The fixed jaw of a tube clamp is a pile of steel leaves between two cover plates. One fastener at the rear has to pull the whole pile tight for good.

- Leaves and plates share a 5.1 mm hole, square to the plates.
- The pile of leaves is 18.2 mm high, and each plate adds 3 mm.
- The leaves set the plate spacing, so both plates must be drawn hard against them.
- The jaw is pushed lengthwise with up to 4 kN. Two 4 mm pins beside this fastener share that load.
- Another unit slides along the holder, so neither end may stand more than 2 mm above its plate.
- The joint is never opened in service.
- We need 10,000 a year.

A joint that is never opened does not need a thread. A plain rivet pulls the pile together as its second head is formed, whatever the exact height of the leaves.

The shank is 5 mm, to drop into the 5.1 mm holes. The grip is 18.2 + 2 x 3 = 24.2 mm. If the pins gave no help, 4 kN over two shear planes of 19.6 mm² would be 102 MPa.

Both heads are 8.4 mm across and 1.5 mm high with rounded edges, which keeps them inside the 2 mm limit. At 1.7 shank diameters, the head forms in one blow.

The material is C10C cold-heading steel, left soft because the second head is set in the assembled holder. It is blackened.

The part in FreeCAD (millimetres):

```python
"""Rear rivet."""

import FreeCAD as App
import Part
from FreeCAD import Vector

PLATE_T = 3
RIVET_D = 5
SET_D, SET_H = 8.4, 1.5  # the heads that are set over the plates
JAW_T, SPACER_T, PAIRS = 1.1, 1.5, 7  # each jaw leaf runs in the gap that a thicker spacer keeps, with room for the strip's tolerance
PAIR_T = JAW_T + SPACER_T
GAP = PAIRS * PAIR_T
PLATE_FACE = GAP / 2 + PLATE_T

shank = Part.makeCylinder(RIVET_D / 2, 2 * PLATE_FACE, Vector(0, 0, -PLATE_FACE))
head = Part.makeCylinder(SET_D / 2, SET_H, Vector(0, 0, PLATE_FACE))
rim = [e for e in head.Edges if e.CenterOfMass.z > PLATE_FACE + SET_H - 0.01]
head = head.makeFillet(1, rim)
rivet = shank.multiFuse([head, head.mirror(Vector(0, 0, 0), Vector(0, 0, 1))]).removeSplitter()

result = rivet
Part.show(result)
```
